- The camera eye of a small rover given as a Valentine's present. It should read as a lens and as a sign of love from across a table.
- Sits on the flat front of the mast's head, which is 23.4 mm wide and 11.6 mm high.
- The head has a cavity 4.3 mm square and 2.2 mm deep, centred 4.6 mm below the top edge and 5.6 mm from the side edge on the viewer's right.
- It must stay upright and may stand up to 5 mm proud.
- Fingers will press on it with up to 10 N.
- Colour without painting; the head is black.
- 100 a year, for indoor use.

A heart in red PLA does both jobs, and as a separate print it needs no paint against the black head. It is 11.6 mm wide and about 10 mm high, which fills one half of the head and leaves the other half plain, so it reads as a lens to one side. At its widest it stands 0.2 mm past the head's side edge (5.8 mm of heart on 5.6 mm of head), which does no harm.

It prints show face down with the peg up, so the visible face takes the smoothness of the bed. The front edge has a 0.6 mm chamfer, blended into the sides, which needs no support.

The body is 2.4 mm thick and lies flat on the head, so a finger's push goes straight into the mast. The peg is 4 mm square, because a round one would let the heart turn while the glue sets. It has 0.15 mm of room a side and 0.2 mm at its end for the glue. That room still lets the heart turn about 4.5° either way, so set it upright by eye before the glue grips.

CAD program (FreeCAD, mm):

```python
"""Eye heart. Origin: the root of its peg; the show face looks along -y."""

import math
import FreeCAD as App
import Part
from FreeCAD import Vector

EDGE = 0.5                  # lead-in of the peg
EYE_WIDTH, EYE_HEIGHT, EYE_THICK, EYE_EDGE = 11.6, 10, 2.4, 0.6
EYE_LOBE_R, EYE_FLANK = 3.3, 30
EYE_TOP = 4.1               # the lobes' tops, above the peg
EYE_PEG, EYE_PEG_LENGTH = 4, 2
HEART_POINT_R = 0.8         # cleft and point


def heart_outline(width, height, lobe_r, leave):
    """A heart with its top at z = 0. Each flank leaves its lobe so many degrees under the widest place."""
    lobe = Vector(width / 2 - lobe_r, 0, -lobe_r)
    out = Vector(math.cos(math.radians(leave)), 0, -math.sin(math.radians(leave)))
    flank = lobe + out * lobe_r

    # The flank's arc is tangent to the lobe and runs to the point
    chord = flank - Vector(0, 0, -height)
    flank_r = chord.dot(chord) / (2 * chord.dot(out))
    centre = flank - out * flank_r

    # Centres of the roundings in the cleft and at the point
    r = HEART_POINT_R
    cleft = Vector(0, 0, lobe.z + math.sqrt((lobe_r + r)**2 - lobe.x**2))
    point = Vector(0, 0, centre.z - math.sqrt((flank_r - r)**2 - centre.x**2))

    lobe_start = lobe + (cleft - lobe).normalize() * lobe_r
    flank_end = centre + (point - centre).normalize() * flank_r
    flank_mid = centre + (flank + flank_end - centre * 2).normalize() * flank_r

    def flip(p):
        return Vector(-p.x, p.y, p.z)

    top = lobe + Vector(0, 0, lobe_r)
    arcs = [
        (flip(lobe_start), cleft - Vector(0, 0, r), lobe_start),
        (lobe_start, top, flank),
        (flank, flank_mid, flank_end),
        (flank_end, point - Vector(0, 0, r), flip(flank_end)),
        (flip(flank_end), flip(flank_mid), flip(flank)),
        (flip(flank), flip(top), flip(lobe_start)),
    ]
    return Part.Face(Part.Wire([Part.Arc(*points).toShape() for points in arcs]))


def edges_at(shape, y):
    """The edges that lie at this y."""
    return [e for e in shape.Edges if all(abs(v.Y - y) < 1e-3 for v in e.Vertexes)]


heart = heart_outline(EYE_WIDTH, EYE_HEIGHT, EYE_LOBE_R, EYE_FLANK)
eye = heart.translated(Vector(0, 0, EYE_TOP)).extrude(Vector(0, -EYE_THICK, 0))
eye = eye.makeChamfer(EYE_EDGE, edges_at(eye, -EYE_THICK))
eye = eye.makeFillet(EDGE if EYE_EDGE is None else EYE_EDGE, edges_at(eye, EYE_EDGE - EYE_THICK))

# Square peg that keeps it upright
peg = Part.makeBox(EYE_PEG, EYE_PEG_LENGTH, EYE_PEG, Vector(-EYE_PEG / 2, 0, -EYE_PEG / 2))
peg = peg.makeChamfer(EDGE, edges_at(peg, EYE_PEG_LENGTH))

result = eye.fuse(peg).removeSplitter()
Part.show(result)
```
